A position sensor tells the safety circuit where the robot's column points. Please design what holds it on the connector box behind the base.

Datum is the middle of the box roof's front edge. The roof has two M6 threads, 35 mm behind that edge and 80 mm to each side. The steel targets on the turning column pass 50 mm ahead of the edge and 35 mm above the roof. The column's underside sweeps over the box 67 mm above the roof.

The sensor has a body 96 wide, 48 high and 54 deep. From the middle of its mounting face a nose of 18 mm diameter sticks out 50 mm, with an M6 thread 30 mm to each side of it. It switches at up to 8 mm, and the nose must never touch a target. Loads are only the sensor's 0.6 kg and some vibration. 400 a year.

One bend is enough: a foot on the roof and an upright for the sensor. It is laser-cut from 4 mm S235, bent with an inside radius of 5 mm, tumbled and painted.

The upright's front face stands flush with the roof's edge, and the sensor sits behind it. The 50 mm nose passes through the sheet and ends 46 mm ahead of the edge. That leaves 4 mm to the targets, half the switching range.

The upright is 62 mm high and its sensor holes lie 27 mm below the top, which puts the nose at the required 35 mm. The body then hangs 7 mm above the foot, and the upright's top stays 5 mm below the column. The nose hole is 20 mm, so only the two M6 screws place the sensor.

A width of 200 mm puts the foot's screws 80 mm out, well beside the 96 mm body, where a key reaches them with the sensor in place.

The model, in FreeCAD:

```python
"""Switch bracket. The origin is a rear corner of the foot, on the roof; x points to the column and z up. The brief's datum lies at (45, 100, 0)."""

import math
import FreeCAD as App
import Part
from FreeCAD import Vector

CLEAR = {3: 3.4, 4: 4.5, 5: 5.5, 6: 6.6, 8: 9, 10: 11, 12: 13.5, 16: 17.5, 20: 22, 24: 26}
BASE_REAR = -500
SWITCH_BRACKET = (200, 45, 62, 4)  # width, foot, upright, sheet
SWITCH_NOSE = (18, 50)  # it ends 4 short of the targets on the cam ring
SWITCH_DROP = 27  # from the bracket's top to the sensor's middle
SWITCH_SCREWS = (-30, 30)
SWITCH_FEET = [(-535, y) for y in (-80, 80)]


def make_switch_bracket():
    width, foot, upright, thickness = SWITCH_BRACKET
    radius = 5
    outer = radius + thickness
    x, z = foot - outer, outer  # the bend's centre
    middle = lambda r: Vector(x + r * math.sin(math.pi / 4), 0, z - r * math.cos(math.pi / 4))

    a, b = Vector(0, 0, 0), Vector(x, 0, 0)
    c, d = Vector(foot, 0, z), Vector(foot, 0, upright)
    e, f = Vector(foot - thickness, 0, upright), Vector(foot - thickness, 0, z)
    g, h = Vector(x, 0, thickness), Vector(0, 0, thickness)
    profile = Part.Wire([
        Part.LineSegment(a, b).toShape(),
        Part.Arc(b, middle(outer), c).toShape(),
        Part.LineSegment(c, d).toShape(),
        Part.LineSegment(d, e).toShape(),
        Part.LineSegment(e, f).toShape(),
        Part.Arc(f, middle(radius), g).toShape(),
        Part.LineSegment(g, h).toShape(),
        Part.LineSegment(h, a).toShape(),
    ])
    bracket = Part.Face(profile).extrude(Vector(0, width, 0))

    holes = [Part.makeCylinder(CLEAR[6] / 2, thickness + 2, Vector(u - BASE_REAR + foot, v + width / 2, -1)) for u, v in SWITCH_FEET]
    across = [(CLEAR[6], y) for y in SWITCH_SCREWS] + [(SWITCH_NOSE[0] + 2, 0)]
    for diameter, y in across:
        start = Vector(foot - thickness - 1, width / 2 + y, upright - SWITCH_DROP)
        holes.append(Part.makeCylinder(diameter / 2, thickness + 2, start, Vector(1, 0, 0)))
    return bracket.cut(holes)


result = make_switch_bracket()
Part.show(result)
```
